Staff open this lower right door of a reagent cabinet to change bottles, 600 cabinets a year, with a pull of about 20 N and a swing of 110°. From the cabinet's left side (x), front plane (y, rearward) and floor (z), it turns on a 5 mm upright rod at x = 702, y = 10, between a washer at z = 66 and a spacer at z = 721 mm, in front of a carcass at y = 21 whose right side is at x = 710; a 25 N magnet with its face at y = 1.5 waits at x = 450, z = 474. The left door ends at x = 353.5, but its tongue runs on to x = 374 at y = 19.5 and must stay trapped until this door opens; the door also carries a snap-in pull with a 50 mm body 15 mm deep, and a 19 mm lock whose cam reaches 30 mm, to catch behind a keeper ending at x = 420, near z = 398.

The magnet needs something to hold, so the door's own skin serves: 1.5 mm steel DC01, laser-cut, brushed, folded and powder coated. Aluminium or stainless 304 would need an added steel plate.

The pan is 353.5 x 655 mm and weighs 256,000 mm² x 1.5 mm x 7.85 g/cm³ = 3.0 kg. Its weight loads the two 5.4 mm rod holes sideways with only 30 x 169 / 654 = 8 N.

The rim is 16 mm deep because of the swing. Its rear corner lies 8 and 6 mm from the rod, so it sweeps a radius of 10.0 mm and passes the carcass with 1.0 mm to spare. That is bare metal on a centred rod: play in the rod holes and some 0.07 mm of paint on each face take about 0.3 mm, and a fold can stray by 0.2 mm, which leaves 0.5 mm. A 17 mm rim would sweep 10.6 mm and start with only 0.4 mm, so it could scrape the carcass. The shut rim also covers the left door's tongue.

The pull's 50 mm hole is at x = 392, which gives 25 x 252 / 310 = 20 N. The lock's 19.3 mm hole is at x = 443, so the cam overlaps the keeper by 7 mm.

The model, in CadQuery:

```python
"""Right door."""

from math import sqrt
import cadquery as cq

W = 710
T = 1.5
PLINTH_Z = 65
RAIL_Z = 724
LEAF_D = 16  # a deeper rim could scrape the carcass as the door swings
GAP = 3
WASHER_T = 1
SPLIT = (W - GAP) / 2
LOW_LEAF = (PLINTH_Z + WASHER_T, RAIL_Z - GAP)
PIVOT = (W - 8, 10)
ROD_HOLE = 5.4
PULL_AT = (392, 0, 398)
LOCK_AT = (443, 0, 398)
LATCH_D = 19
PULL_D = 50

ZONE = 2 * T  # outside radius of the bends
HEIGHT = LOW_LEAF[1] - LOW_LEAF[0]
FLAT_W, FLAT_H = SPLIT - 2 * ZONE, HEIGHT - 2 * ZONE
MID_X, MID_Z = W - SPLIT / 2, sum(LOW_LEAF) / 2


def bend(origin, side, along, length):
    """A quarter-round fold from the front sheet into the flange on the given side."""
    c = sqrt(0.5)
    return (
        cq.Workplane(cq.Plane(origin, side, along))
        .moveTo(0, -ZONE)
        .lineTo(0, -T)
        .threePointArc((T * c, -T * c), (T, 0))
        .lineTo(ZONE, 0)
        .threePointArc((ZONE * c, -ZONE * c), (0, -ZONE))
        .close()
        .extrude(length / 2, both=True)
    )


# front sheet
door = cq.Workplane("XZ", origin=(MID_X, T, MID_Z)).rect(FLAT_W, FLAT_H).extrude(T)

# folds
for s in (-1, 1):
    door = door.union(
        bend((MID_X + s * FLAT_W / 2, ZONE, MID_Z), (s, 0, 0), (0, 0, s), FLAT_H)
    )
    door = door.union(
        bend((MID_X, ZONE, MID_Z + s * FLAT_H / 2), (0, 0, s), (-s, 0, 0), FLAT_W)
    )

# flanges: the side ones lap the bottom and top ones
back = cq.Workplane("XZ", origin=(MID_X, LEAF_D, MID_Z))
sides = (
    back.pushPoints([(-(SPLIT - T) / 2, 0), ((SPLIT - T) / 2, 0)])
    .rect(T, HEIGHT)
    .extrude(LEAF_D - ZONE)
)
ends = (
    back.pushPoints([(0, -(HEIGHT - T) / 2), (0, (HEIGHT - T) / 2)])
    .rect(SPLIT - 2 * (T + 0.2), T)
    .extrude(LEAF_D - ZONE)
)
door = door.union(sides).union(ends)

# pivot holes through the bottom and top flanges
door = door.cut(
    cq.Workplane("XY", origin=(*PIVOT, MID_Z)).circle(ROD_HOLE / 2).extrude(HEIGHT, both=True)
)

# pull and lock holes
for at, d in ((PULL_AT, PULL_D), (LOCK_AT, LATCH_D + 0.3)):
    door = door.cut(cq.Workplane("XZ", origin=at).circle(d / 2).extrude(2 * T, both=True))

result = door
```
